The hollow ABS torso of a robot stands on a plastic waist band 3 mm thick, and at each side this part gives a screw something to pull on: an M5 x 16 comes up 97 mm from the middle, through a washer, a 4 mm steel plate and the band, and ends about 7.5 mm above the band. The torso's front and back halves meet right there in a side seam; their wall is 4 mm thick and leans outward, its outside lying 120 mm from the middle at 4 mm above the band and 129 mm at 20 mm above. A bonded strap over the seam begins 15 mm above the band, a guest's lean can lift one side with 75 N, and 400 are wanted each year.

A block bonded into the corner between wall and band can take the screw and close the foot of the seam as well. It is 36 mm wide, so it laps each torso half by 18 mm, and 14 mm high, just under the strap.

Its outer face follows the leaning, curved wall with 0.15 mm left for glue. That shape would need a tool of its own if moulded. Printing makes it directly, flat on its sole, and ABS takes the same adhesive as the torso. The bond to the wall is at least 36 × 14 = 500 mm², so 75 N is 0.15 MPa in shear on average. The wall also lies about 20 mm outboard of the screw, and 75 × 20 = 1500 N mm on a section modulus of 36 × 14² / 6 = 1176 mm³ can pull at the bond's edge with 1.3 MPa. A methacrylate adhesive holds 5 MPa or more on ABS, so the bond is still large enough.

The screw will be undone in service, so it runs in a heat-set M5 insert. The hole for it is 6 mm wide and 11 mm deep, which leaves room beyond the screw's tip and a 3 mm roof. The block starts 89 mm from the middle, which leaves 5 mm of plastic inboard of the hole.

The part in FreeCAD (millimetres):

```python
"""Torso foot. Bonded across a side seam and onto the waist band; a screw draws both down on the frame.
The origin is on the floor under the robot's middle, so the top of the band lies at z = 958."""

import math
import FreeCAD as App
import Part
from FreeCAD import Vector

BOND = 0.15  # glue line
TORSO = ((946, -72, 0, 106, 113, 2.3), (962, -98, 0, 108, 120, 2.3), (978, -123, 0, 111, 129, 2.3), (996, -135, 0, 112, 139, 2.4), (1020, -137, 0, 113, 151, 2.5),
         (1070, -133, 0, 113, 175, 2.6), (1120, -126, 0, 113, 198, 2.7), (1170, -115, 0, 114, 204, 2.8), (1208, -102, 0, 114, 201, 2.8), (1225, -90, 0, 110, 190, 2.6),
         (1238, -75, 0, 101, 162, 2.4), (1251, -67, 0, 89, 120, 2.2), (1264, -61, 0, 74, 80, 2.1), (1280, -55, 0, 57, 58, 2), (1296, -54, 0, 54, 54, 2), (1320, -54, 0, 54, 54, 2))
WALL = 4
WAIST_Z = 958
TORSO_SCREW_Y = 97


def sin(degrees):
    return math.sin(math.radians(degrees))


def cos(degrees):
    return math.cos(math.radians(degrees))


def circle(diameter, count, start=45):
    return [(diameter / 2 * cos(start + 360 * k / count), diameter / 2 * sin(start + 360 * k / count)) for k in range(count)]


def eased(rows, count):
    """Rows at even steps on a cubic spline through the given ones."""
    steps = [math.dist(a, b) for a, b in zip(rows, rows[1:])]
    rates = [[(v - u) / h for u, v in zip(a, b)] for a, b, h in zip(rows, rows[1:], steps)]
    slopes = [rates[0], *rates]
    for _ in range(30):
        slopes[0], slopes[-1] = ([(3 * r - s) / 2 for r, s in zip(rates[end], slopes[near])] for end, near in ((0, 1), (-1, -2)))
        for k, (g, h) in enumerate(zip(steps, steps[1:]), 1):
            slopes[k] = [(h * (3 * p - s) + g * (3 * q - t)) / (2 * (g + h)) for p, q, s, t in zip(rates[k - 1], rates[k], slopes[k - 1], slopes[k + 1])]
    out = []
    for i in range(count):
        s, k = i * sum(steps) / (count - 1), 0
        while k < len(steps) - 1 and s > steps[k]:
            s, k = s - steps[k], k + 1
        t, h = s / steps[k], steps[k]
        out.append([(1 + 2 * t) * (1 - t) ** 2 * a + t * (1 - t) ** 2 * h * p + t * t * (3 - 2 * t) * b + t * t * (t - 1) * h * q
                    for a, b, p, q in zip(rows[k], rows[k + 1], slopes[k], slopes[k + 1])])
    return out


def oval(fullness, count=24, start=45):
    """Points round a unit oval: fullness 2 is an ellipse, 3 nearly a rounded square."""
    return [(c / r, s / r) for c, s in circle(2, count, start + 180 / count) for r in [(abs(c) ** fullness + abs(s) ** fullness) ** (1 / fullness)]]


def loop(points):
    curve = Part.BSplineCurve()
    curve.interpolate(Points=points, PeriodicFlag=True, Parameters=[float(k) for k in range(len(points) + 1)])
    return Part.Wire([curve.toShape()])


def lofted(rings, depth):
    """The solid whose surface lies depth under the one through the rings; its ends stay flat."""
    sections, last, count = [], len(rings) - 1, len(rings[0])
    for i, ring in enumerate(rings):
        below, above = rings[max(i - 1, 0)], rings[min(i + 1, last)]
        points = [p - (ring[(k + 1) % count] - ring[k - 1]).cross(above[k] - below[k]).normalize() * depth for k, p in enumerate(ring)]
        if i in (0, last):
            square = (ring[0] - ring[count // 2]).cross(ring[count // 4] - ring[0]).normalize()
            middle = sum(points, Vector()) * (1 / count)
            points = [p - square * (p - middle).dot(square) for p in points]
        sections.append(loop(points))
    return Part.makeLoft(sections, True, False, False, 8)


def skin(rows, depth):
    return lofted([[Vector(widest + c * (back - front) / 2 + c * c * ((back + front) / 2 - widest), s * half, z) for c, s in oval(fullness)]
                   for z, front, widest, back, half, fullness in eased(rows, 2 * len(rows))], depth)


foot = Part.makeBox(36, 140 - (TORSO_SCREW_Y - 8), 14, Vector(-18, TORSO_SCREW_Y - 8, WAIST_Z))
foot = foot.common(skin(TORSO, WALL + BOND))
foot = foot.cut(Part.makeCylinder(6 / 2, 11, Vector(0, TORSO_SCREW_Y, WAIST_Z)))

result = foot
Part.show(result)
```
